Each of a drone's two legs plugs into a socket under the floor, and comes out by hand. 300 sockets a year.

- The leg's axis leans 18.5° outward from vertical. Distances below run along it from the floor's underside.
- Leg: 20 mm diameter; its end comes up to 10 mm.
- The leg's end has a fore-and-aft slot for a 4 mm dowel at 14 mm, and a thread, also fore and aft, for an M3 thumb screw at 25 mm.
- Four M3 screws come down through the floor, 11 mm apart across and 35 mm fore and aft, centred on the leg.
- The battery bay's wall is 13.2 mm inboard of the leg's axis at the floor.
- Landing puts 127 N upward on the foot, 378 mm down the leg.
- Outdoor use, low weight.

The foot is 378 × sin 18.5° = 120 mm outboard, so the socket takes 15 N m. I mill it in one piece from 6061, since a joint between flange and sleeve would sit where the moment is greatest.

The sleeve is 24 mm outside and 20.1 inside, and holds the leg over 46 mm. Its section gives 22 MPa. Both cross holes run fore and aft, so they lie on the neutral axis of that bending. The dowel is a press fit and takes the leg's twist; the thumb screw only keeps the leg in.

The flange has a 16 mm hole, smaller than the leg, so a shoulder stops the leg's end and takes the thrust. The flange's top is cut at 18.5° to lie flat on the floor. It measures 24.4 × 46 mm, which just clears the bay, and is 10 mm thick on the axis for good thread length.

CAD program (build123d, mm):

```python
"""Leg socket. z is the leg's axis and points up, with 0 at the floor's underside, so depths are negative; x points outboard. The slanted face lies under the floor."""

import math
from build123d import *

def sin(angle):
    return math.sin(math.radians(angle))


def cos(angle):
    return math.cos(math.radians(angle))


def mirrored(*quarter):
    """A quarter's points, repeated anticlockwise in all four quarters."""
    half = [*quarter, *((-x, y) for x, y in reversed(quarter))]
    return [*half, *((-x, -y) for x, y in half)]


LEAD_IN = 0.4  # chamfer at the sleeve's mouth
CLEAR = {2: 2.2, 2.5: 2.7, 3: 3.4, 4: 4.5}
PIN_HOLE = 3.98
LEG_SPLAY = 18.5
LEG_D = 20
SLEEVE_D, SLEEVE_L, SLEEVE_PLAY, LEG_LOCK_Z = 24, 56, 0.1, -25
LEG_KEY_Z = -14
LEG_FLANGE_W, LEG_FLANGE_L, LEG_FLANGE_T, LEG_FLANGE_R, LEG_FLANGE_HOLE = 24.4, 46, 10, 5, 16
LEG_SCREWS = mirrored((5.5, 17.5))
UP = (Align.CENTER, Align.CENTER, Align.MIN)
LEG_SEAT = Plane(origin=(0, 0, 0), x_dir=(cos(LEG_SPLAY), 0, -sin(LEG_SPLAY)), z_dir=(sin(LEG_SPLAY), 0, cos(LEG_SPLAY)))

with BuildPart() as socket:
    with BuildSketch(Plane.XY.offset(-LEG_FLANGE_T)):
        RectangleRounded(LEG_FLANGE_W, LEG_FLANGE_L, LEG_FLANGE_R)
    extrude(amount=2 * LEG_FLANGE_T)
    split(bisect_by=LEG_SEAT, keep=Keep.BOTTOM)
    with Locations((0, 0, -SLEEVE_L)):
        Cylinder(SLEEVE_D / 2, SLEEVE_L - LEG_FLANGE_T, align=UP)
        Cylinder((LEG_D + SLEEVE_PLAY) / 2, SLEEVE_L - LEG_FLANGE_T, align=UP, mode=Mode.SUBTRACT)
        Cone(LEG_D / 2 + LEAD_IN, LEG_D / 2, LEAD_IN, align=UP, mode=Mode.SUBTRACT)
    Hole(LEG_FLANGE_HOLE / 2)
    with Locations(*[LEG_SEAT * Pos(x, y) for x, y in LEG_SCREWS]):
        Hole(3 / 2, 2 * LEG_FLANGE_T)
    with Locations(Pos(0, 0, LEG_LOCK_Z) * Rot(90, 0, 0)):
        Hole(CLEAR[3] / 2)
    with Locations(Pos(0, 0, LEG_KEY_Z) * Rot(90, 0, 0)):
        Hole(PIN_HOLE / 2)

result = socket.part
```
